- Carries a servo motor's rotor, output coupling and encoder. 20,000 a year.
- Datum: mounting face, x = 0; + is outward.
- Coupling: 19 h6, 40 long or more, key 6 x 6 x 32, M6 end thread; it must stop clear of the pilot at x = 5.
- Lip seal for 22 h11: x = 3 to -4.
- Front bearing 22 x 16: -6 to -22, held both ways, fitted from the output end.
- Rotor core: bore 25.1, key 8 x 7 x 32, -36 to -72. A ring 8 long, bored 25 H7, is shrunk on against each end.
- Rear bearing 17 x 12: -82 to -94.
- Encoder: taper Ø9, 1:10, from -105, 14 long, with M4 screw.
- Loads: 630 N radial at x = 31, 315 N axial, 6 N m, 3,000 rpm.

Bearing and seal seats need a tough steel that takes local hardening: 42CrMo4, turned from bar, with the seats ground between centres.

- **Strength:** bending under the front bearing is 630 × 45/1,047 = 27 MPa. The peak is in the circlip groove: 630 × 37/909 = 26 MPa, raised about threefold by its sharp corners to 77 MPa. Quenched and tempered 42CrMo4 stands over 300 MPa in rotating bending, so the bearing bores set the diameters.
- **Order of steps:** a Ø29 collar from -22 to -28 stops the front bearing on one side and the front ring on the other. The diameters fall away from it both ways, so everything slides on from its own end. A circlip groove holds the bearing's other face.
- **Seal land Ø21.9:** within 22 h11, yet the front bearing passes over it without scratching it.
- **Core seat 25.07 h6:** the rings grip by 0.036 to 0.07 mm, while the core keeps 0.03 mm of play for its bonding compound.
- **Output end:** a shoulder at x = 6 stops the coupling 1 mm clear of the pilot and leaves 44 mm of shaft.

The model, in build123d:

```python
"""Shaft, built about z: z here is the brief's x, with 0 at the mounting face and + outward."""

import math
from build123d import *

CORE_DRAFT = 2.5
LEAD_IN = 0.5
DRILL_POINT = 140
PILOT_H = 5
FRONT_BEARING, FRONT_BEARING_AT = (22, 56, 16), -22  # 63/22
REAR_BEARING, REAR_BEARING_AT = (17, 40, 12), -94  # 6203
JOURNAL_FIT = 0.01  # k5
SEAL_D = 22
SEAL_LAND = SEAL_D - 0.1  # within the seal's 22 h11; the front bearing passes over it without touching
SHAFT_CLIP_GROOVE = 21
SHAFT_CLIP_SLOT = 1.3
SHAFT_CLIP_EDGE = 1.5
SHEET, SHEETS = 0.5, 72
STACK_L, STACK_FRONT = SHEET * SHEETS, -36
CORE_BORE = 25
RING_L = 8
RING_FIT = 0.07
CORE_KEY = (8, 7, 32)
CORE_KEYWAY = 4
SHAFT_D, SHAFT_OUT = 19, 50
SHAFT_STEP = PILOT_H + 1  # a hub stops on this shoulder, clear of the flange
KEY = (6, 6, 32)
KEYWAY = 3.5
KEY_FROM_TIP = 3
KEY_FIT = 0.03  # keyways P9
TIP_THREAD = 22  # M6
COLLAR_D, NECK_D, NECK_L, TAIL_D, TAIL_END = 29, 22, 1.5, 12, -101
TAPER_D, TAPER_FROM, TAPER_L, TAPER, TAIL_THREAD = 9, -105, 14, 1 / 10, 10  # encoder seat 9, 1:10, M4
COLLAR_AT = STACK_FRONT + RING_L
SHAFT_END = TAPER_FROM - TAPER_L
PITCHES = {3: 0.5, 4: 0.7, 5: 0.8, 6: 1}


def lean(height, degrees=CORE_DRAFT):
    return abs(height) * math.tan(math.radians(degrees))


def outline(corners):
    """A face through corners (x, y), or (x, y, radius) where they are rounded."""
    with BuildSketch() as face:
        with BuildLine():
            FilletPolyline(*[c[:2] for c in corners], radius=[c[2] if len(c) > 2 else 0 for c in corners], close=True)
        make_face()
    return face.sketch


def revolved(corners):
    """A round body from its half section, as corners (radius, z)."""
    with BuildPart() as body:
        with BuildSketch(Plane.XZ):
            add(outline(corners))
        revolve(axis=Axis.Z)
    return body.part


def point(d):
    return lean(d / 2, 90 - DRILL_POINT / 2)


def tapped(d, depth):
    """A blind thread from z = 0 down, drilled three pitches deeper."""
    core, end = d - PITCHES[d], depth + 3 * PITCHES[d]
    return revolved([(0, 1), (d / 2, 1), (d / 2, -depth), (core / 2, -depth), (core / 2, -end), (0, -end - point(core))])


def shaft_corners():
    """Half section from the output end to the encoder end."""
    out, front, rear, seat = SHAFT_D / 2, (FRONT_BEARING[0] + JOURNAL_FIT) / 2, (REAR_BEARING[0] + JOURNAL_FIT) / 2, (CORE_BORE + RING_FIT) / 2
    clip, shoulder, tip = FRONT_BEARING_AT + FRONT_BEARING[2], REAR_BEARING_AT + REAR_BEARING[2], (TAPER_D - TAPER * TAPER_L) / 2
    land, edge = SEAL_LAND / 2, clip + SHAFT_CLIP_SLOT + SHAFT_CLIP_EDGE
    return [(out - 1, SHAFT_OUT), (out, SHAFT_OUT - 1), (out, SHAFT_STEP), (land - 0.3, SHAFT_STEP), (land, SHAFT_STEP - 1), (land, edge + 0.3), (front, edge),
            (front, clip + SHAFT_CLIP_SLOT), (SHAFT_CLIP_GROOVE / 2, clip + SHAFT_CLIP_SLOT), (SHAFT_CLIP_GROOVE / 2, clip), (front, clip),
            (front, FRONT_BEARING_AT), (COLLAR_D / 2, FRONT_BEARING_AT), (COLLAR_D / 2, COLLAR_AT), (seat, COLLAR_AT), (seat, shoulder + NECK_L + 1),
            (seat - 0.3, shoulder + NECK_L), (NECK_D / 2, shoulder + NECK_L), (NECK_D / 2, shoulder), (rear, shoulder),
            (rear, REAR_BEARING_AT - LEAD_IN), (rear - LEAD_IN, REAR_BEARING_AT - 2 * LEAD_IN), (TAIL_D / 2, REAR_BEARING_AT - 2 * LEAD_IN), (TAIL_D / 2, TAIL_END),
            (TAPER_D / 2, TAIL_END), (TAPER_D / 2, TAPER_FROM), (tip, SHAFT_END)]


KEYWAYS = [(KEY, SHAFT_D / 2 - KEYWAY, SHAFT_OUT - KEY_FROM_TIP - KEY[2] / 2), (CORE_KEY, CORE_BORE / 2 - CORE_KEYWAY, STACK_FRONT - STACK_L / 2)]


def key_plane(floor, station):
    return Plane((floor, 0, station), x_dir=(0, 0, 1), z_dir=(1, 0, 0))


with BuildPart() as shaft:
    add(revolved([(0, SHAFT_OUT), *shaft_corners(), (0, SHAFT_END)]))
    for (wide, high, long), floor, station in KEYWAYS:
        with BuildSketch(key_plane(floor, station)):
            SlotCenterToCenter(long - wide, wide - KEY_FIT)
        extrude(amount=high, mode=Mode.SUBTRACT)
    # tapped centre holes
    for place, d, deep in ((Location((0, 0, SHAFT_OUT)), 6, TIP_THREAD), (Location((0, 0, SHAFT_END), (180, 0, 0)), 4, TAIL_THREAD)):
        with Locations(place):
            add(tapped(d, deep), mode=Mode.SUBTRACT)
            add(revolved([(0, 0), (d / 2 + 0.5, 0), (0, -lean(d / 2 + 0.5, 60))]), mode=Mode.SUBTRACT)

result = shaft.part
```
